- Guides the compression spring of a snap switch and passes its force to a crank pin.
- Datum: the rocker's axis. The 8 mm crank pin circles it at 22 mm, 38 degrees to each side of the line to a fixed tab.
- Tab: front face 78 mm from the axis, 3 mm thick, with a slot 11.8 x 3.6 mm that the strut slides through. The spring presses on this face.
- A steel wall stands 93.5 mm from the axis.
- Spring: 16.5 mm outside, 11.5 mm inside, 39 mm long at dead centre, where it gives 280 N.
- The pin leaves 3.4 mm between shoulder and clip. The strut is fitted last, tilted, with its spring on.
- Greased, indoors; 3,000 a year.

The spring needs a seat at one end and a guide through its middle, and a flat plate gives both. I laser-cut it from 3 mm S235, which fits the pin with 0.4 mm of play; no bend is needed.

The head is 18 mm wide and ends 17 mm from the pin. Its shoulders seat the 16.5 mm spring, and at dead centre leave it 78 - 22 - 17 = 39 mm. The tail is 10 mm wide: its diagonal of 10.4 mm passes inside the coils.

Length is bounded on both sides. At the ends of the swing the tab's back is about 65 mm from the pin, so a 69 mm tail stays in its slot. At dead centre it reaches 22 + 69 = 91 mm, which is 2.5 mm short of the wall.

The eye is 8.2 mm wide and 0.5 mm longer than that, so the tilted strut can be swung down over its pin.

The part in CadQuery (millimetres):

```python
"""Strut. Carries the toggle spring. Its eye is long, so that it can be swung down over its pin.

The origin is on the crank pin's axis, not the rocker's; x runs along the tail, toward the tab.
"""

import cadquery as cq

PLAY = 0.2
STRUT_T = 3
STRUT_W = 10
STRUT_EYE = 9
STRUT_SEAT = 17
STRUT_L = 69
POST_D = 8


def span(u0, u1, v0, v1):
    """A rectangular plate between given edges."""
    return (
        cq.Workplane("XY")
        .moveTo((u0 + u1) / 2, (v0 + v1) / 2)
        .rect(abs(u1 - u0), abs(v1 - v0))
        .extrude(STRUT_T)
    )


eye = (
    cq.Workplane("XY")
    .center(-0.25, 0)
    .slot2D(0.5 + POST_D + PLAY, POST_D + PLAY)
    .extrude(STRUT_T)
)

strut = (
    span(-STRUT_EYE - 1, STRUT_SEAT, -STRUT_EYE, STRUT_EYE)
    .union(span(0, STRUT_L, -STRUT_W / 2, STRUT_W / 2))
    .faces("<X").edges("|Z").fillet(STRUT_EYE - 1)
    .faces(">X").edges("|Z").fillet(2)
    .cut(eye)
)

result = strut
```
